A 5 mm clear shield covers part of a machine's front opening. Light curtain bars, 22 mm deep, are mounted on the same frame face behind it, so the shield's inner face must stand 25 mm off the frame. This part spaces it at the upper edge, in two places per machine; 24 a year.

The frame member is a 30 mm square tube with 3 mm corner radii, lying level, with an M5 thread set flush in the middle of its front face. The shield has a Ø5.5 hole opposite, and its upper edge is 13 mm above that hole. One M5 screw, 40 mm long, goes through everything. The part must not show above the shield.

Operators bump into the shield: let one place take 100 N downward by itself.

All that is needed is a distance of 25 mm with a hole through it, so I saw a piece off 20 × 25 mm aluminium flat bar, drill it Ø5.5 and anodise it. Two sawn faces 25 mm apart set the stand-off, which leaves 3 mm in front of the light curtain.

The 25 mm side stands upright. It ends 12.5 mm above the hole, just under the shield's edge, and gives the most footing against a downward bump. With 100 N at the middle of the shield's thickness, 27.5 mm out, the block tips about the lower end of the tube's flat, 12 mm under the screw: 2,750 / 12 = 230 N in the screw. A round spacer of the 20 mm width would raise that to 275 N.

The 40 mm screw passes 30 mm of block and shield and has 10 mm left for the thread.

The part in build123d (millimetres):

```python
"""Top clip. Z = 0 lies on the frame, and +Z, here called UP, points out to the shield; on the machine +Y is up."""

from build123d import *

UP = (0, 0, 1)
CLEARANCE = {3: 3.4, 4: 4.5, 5: 5.5, 6: 6.6, 8: 9, 10: 11}


def both(size):
    return (-size, size)


STAND_OFF = 25


def facing(origin, way, along=None):
    """A place whose +Z points along way."""
    return Plane(origin, x_dir=along, z_dir=way).location


def block(xs, ys, zs, mode=Mode.ADD):
    with Locations((sum(xs) / 2, sum(ys) / 2, sum(zs) / 2)):
        Box(abs(xs[1] - xs[0]), abs(ys[1] - ys[0]), abs(zs[1] - zs[0]), mode=mode)


def holes(points, way, d, depth):
    """Holes into a face that looks along way."""
    if points:
        with Locations(*[facing(p, way) for p in points]):
            Cylinder(d / 2, depth, align=(Align.CENTER, Align.CENTER, Align.MAX), mode=Mode.SUBTRACT)


height = 25

with BuildPart() as clip:
    block(both(10), both(height / 2), (0, STAND_OFF))
    holes([(0, 0, STAND_OFF)], UP, CLEARANCE[5], STAND_OFF)

result = clip.part
```
